This part holds the pleated filter of a robot vacuum's dirt bin, and the user pulls it out by hand to empty the bin. Take the bin's rear face and the opening's middle as datum. The opening is 98.2 wide at its foot and 98.8 at its top, and runs from 15.0 below to 15.1 above, through a 2.8 mm wall. Beyond 52.5 mm to each side the bin's corners are cut away at 45°. The polypropylene pleat pack is about 95 × 27 and 7.6 deep, and is welded in. Behind the bin, 3.5 mm from its face, a fixed wall carries a 3 mm foam seal with an outline of 103 × 34.8 and a band of 4.5. The bin drops in past that seal from above. Dust is constant, and 80,000 are made yearly.

Polypropylene suits a snap that is worked every few days, and it welds to a polypropylene filter pack. The frame is a thin box, 98 × 29.8 and 10 deep, with 1.2 mm walls that can flex. A 1.5 mm flange stops it against the bin and leaves 2 mm for the 3 mm seal, which is thus squeezed by a third. The flange's lower edge is bevelled, so that it slides past the foam.

A barb 14 mm long on each short side catches about 0.4 mm behind the bin's wall. Its holding face is a ramp, so a firm pull frees it without a release tab. The flange runs out 12 mm past the box at both ends as ears, and the bin's cut corners leave room for a fingertip behind them. Windows in the flange let the mould form the barbs without slides.

CAD program (CadQuery, mm):

```python
"""Filter frame. Pushed into the bin's rear wall, where barbs on its thin sides catch. Pulled by an ear with about 12 N, they ride out on their ramps.
The origin lies on the floor under the robot, with z up and -y into the bin: the bin's rear face is at y = 35, the opening's middle at x = 0, z = 55.9."""

import cadquery as cq

SIDES = (1, -1)
DRAFT = 0.6
BAY_HALF = 70.5
BIN_Y = (-85.5, 35)
BIN_WALL = 2.8
FILTER_HALF, FILTER_Z, FILTER_DEPTH, FILTER_WALL, FILTER_EAR = 49, (41, 70.8), 10, 1.2, 61
BARB_Y, BARB_HALF, BARB_TIP, BARB_RAMP = BIN_Y[1] - BIN_WALL, 7, 0.7, 1.1
FILTER_MIDDLE = sum(FILTER_Z) / 2
FILTER_HEIGHT = FILTER_Z[1] - FILTER_Z[0]

rear, middle, low = BIN_Y[1], FILTER_MIDDLE, FILTER_Z[0] - 3
high = FILTER_Z[1] + 1

plan = cq.Sketch().rect(2 * FILTER_HALF, FILTER_HEIGHT).vertices().fillet(1)
frame = cq.Workplane("XZ", origin=(0, rear, middle)).placeSketch(plan).extrude(FILTER_DEPTH, taper=DRAFT)

flange = (
    cq.Workplane("XZ", origin=(0, rear, (low + high) / 2))
    .rect(2 * FILTER_EAR, high - low)
    .extrude(-1.5)
    .edges("|Y")
    .fillet(1)
)
lead_in = (
    cq.Workplane("YZ")
    .polyline([(rear + 0.7, low - 0.4), (rear + 2, low - 0.4), (rear + 2, low + 2.2)])
    .close()
    .extrude(BAY_HALF, both=True)
)
frame = frame.union(flange).cut(lead_in)  # leads it in past the seal

opening = (
    cq.Workplane("XZ", origin=(0, rear + 1.5, middle))
    .rect(2 * (FILTER_HALF - FILTER_WALL), FILTER_HEIGHT - 2 * FILTER_WALL)
    .extrude(FILTER_DEPTH + 1.5, taper=DRAFT)
)
frame = frame.cut(opening)

for s in SIDES:
    foot, tip, crest = s * (FILTER_HALF - 0.3), s * (FILTER_HALF + BARB_TIP), BARB_Y - BARB_RAMP
    barb = (
        cq.Workplane("XY", origin=(0, 0, middle))
        .polyline([(foot, BARB_Y + 0.35), (tip, crest), (tip, crest - 0.6), (foot, crest - 4)])
        .close()
        .extrude(BARB_HALF, both=True)
    )
    slot = (
        cq.Workplane("XZ", origin=(s * (FILTER_HALF + 1), rear, middle))
        .rect(2, 2 * BARB_HALF + 1)
        .extrude(-1.5)
    )
    frame = frame.union(barb).cut(slot)

result = frame
```
